- The part wraps the front, top and rear of a cover over a boom's nose drive. Datum: x from the boom's pivot, z from the floor.
- Two flat side panels close it; their inner faces are 341 apart.
- To be enclosed: a motor 60 square at x = 2220, with its top at z = 1940; its cables, which rise at x = 2100 and arch up to z = 2013; a dog that turns below, reaching x = 2534 at up to z = 1648.
- The boom's roof has its top at z = 1960 and ends at x = 2060. The cover must land on it.
- One M5 thread in a cross tie at z = 1605, whose front face is at x = 2622.5, with a 0.5 shim between.
- It is lifted off for service, in a dusty shop.
- 120 a year.

One strip of 2 mm DC01, 341 wide, laser-cut and folded three times, makes the front, the slope, the top and the rear. Separate panels would put welds along every ridge.

The front stands at x = 2625, so its inner face meets the shimmed tie, and the cover clears the turning dog by about 70. It rises upright to z = 1620, past the screw. From there it leans back to x = 2450 at z = 2060, since nothing tall stands ahead of the motor. The top is level and leaves 45 over the cables.

At x = 2015 the strip turns down by 100 and lands on the roof, 45 behind the roof's end, so no gap opens there. The bends have an inner radius of 2, one sheet thickness. A single hole of 5.5 takes the front screw.

CAD program (OpenSCAD, mm):

```openscad
// Cover back, drawn lying on its side: x from the boom's pivot, y is the height above the floor, and z, the code's up, runs across the width.

$fn = 96;

BOOM_W = 340;
BOOM_Z = 1510;
BOOM_H = 450;
BOOM_TOP = BOOM_Z + BOOM_H;
COVER_X = 2015;
COVER_TOP = 2060;
COVER_RIDGE = 2450;
COVER_END = 2625;
COVER_KNEE = 1620;
COVER_T = 2;
COVER_PLAY = 0.5;
FRONT_SCREW_Z = 1605;
CLEAR_5 = 5.5;

COVER_IN = BOOM_W / 2 + COVER_PLAY;
COVER_CORNERS = [
    [COVER_END, BOOM_Z],
    [COVER_END, COVER_KNEE],
    [COVER_RIDGE, COVER_TOP],
    [COVER_X, COVER_TOP],
    [COVER_X, BOOM_TOP]
];

eps = 0.1;

// Sheet that runs round the outer corners, with an inner bend radius of one thickness.
module folded_section(t) {
    run_out = 10 * t;  // keeps the rounded lower corners clear of the sheet's ends
    low = BOOM_Z - run_out;

    module outline() {
        polygon(concat(COVER_CORNERS, [[COVER_X, low], [COVER_END, low]]));
    }

    difference() {
        offset(r = 2 * t) offset(delta = -2 * t) outline();
        offset(r = t) offset(delta = -2 * t) outline();

        // open underside
        translate([COVER_X - eps, low - eps])
            square([COVER_END - COVER_X + 2 * eps, run_out + eps]);

        // the short leg stops at the boom's top
        translate([COVER_X - eps, low - eps])
            square([t + 2 * eps, BOOM_TOP - low + eps]);
    }
}

module cover_back() {
    difference() {
        linear_extrude(height = 2 * COVER_IN)
            folded_section(COVER_T);

        // front screw
        translate([COVER_END - COVER_T - eps, FRONT_SCREW_Z, COVER_IN])
            rotate([0, 90, 0])
                cylinder(d = CLEAR_5, h = COVER_T + 2 * eps);
    }
}

cover_back();
```
